This panel closes the rear of a mock airlock inside a walk-in exhibit and gives people a doorway that looks like a pressure hatch. Take the floor and the middle of the left post as datum. The panel lies against the rear faces of two posts, each 40 mm wide, with their middles 930 mm apart; rails of the same width join them at the floor and at 1,885 mm, their upper edge. Nothing may be screwed through the posts. It carries only the knocks of people stepping through and stays under the roof. One is made a year.

With no load but knocks, the panel can be thin, and its frame of posts and rails keeps it flat. Plywood of 6 mm, laser cut and varnished, is light enough to hold by acrylic foam tape on the two posts, which spares them any holes.

It measures 970 × 1,881 mm: the full width over both posts, with 2 mm left free at floor and top so that it drops in without trimming.

The doorway is 640 × 1,400 mm with 150 mm corner radii. The round corners give it the look of a pressure hatch and leave no sharp inner corner from which thin plywood would split. It sits in the middle, so 165 mm of panel remains at each side. The sill is 242 mm above the floor, a step that one has to lift a foot over. The head is at 242 + 1,400 = 1,642 mm, so most grown people must stoop, and a bare edge of 6 mm would meet the face of anyone who forgets to. The panel therefore has a push-on foam edge guard, slit for 6 mm, 20 mm thick and bright yellow, glued on along the head and round both upper corners, 0.81 m in all. Under it 1,642 − 20 = 1,622 mm stay clear.

The model, in build123d:

```python
"""Airlock bulkhead. x = 0 is the middle of the left post; y is the height above the ground, and the floor lies at DECK_TOP, 2245."""

from build123d import *

JOIST = (40, 80, 2.5)
CORE = (40, 40, 2)
SILL_TOP = 1700
FLARE = 450
HEAD_Z = SILL_TOP + FLARE
JOIST_TOP = HEAD_Z + JOIST[1]
DECK_T = 15
DECK_TOP = JOIST_TOP + DECK_T
TOP = 4130
CORE_X = 930
WALL_T, DOORWAY = 6, (640, 1400, 150)


def outline(points, radius=0):
    """A face through the points, with rounded corners."""
    with BuildSketch() as sketch:
        Polygon(*points, align=None)
        if radius:
            fillet(sketch.vertices(), radius)
    face = sketch.sketch.face()
    return face if face.normal_at().Z > 0 else -face


def span(x0, x1, y0, y1):
    return [(x0, y0), (x1, y0), (x1, y1), (x0, y1)]


HALF_CORE = CORE[0] / 2

with BuildPart() as part:
    with BuildSketch():
        add(outline(span(-HALF_CORE, CORE_X + HALF_CORE, DECK_TOP + 2, TOP - 2)))
        with Locations((CORE_X / 2, (DECK_TOP + TOP) / 2)):
            RectangleRounded(*DOORWAY, mode=Mode.SUBTRACT)  # a foam edge guard, not drawn, goes on its head and upper corners
    extrude(amount=WALL_T)

result = part.part
```
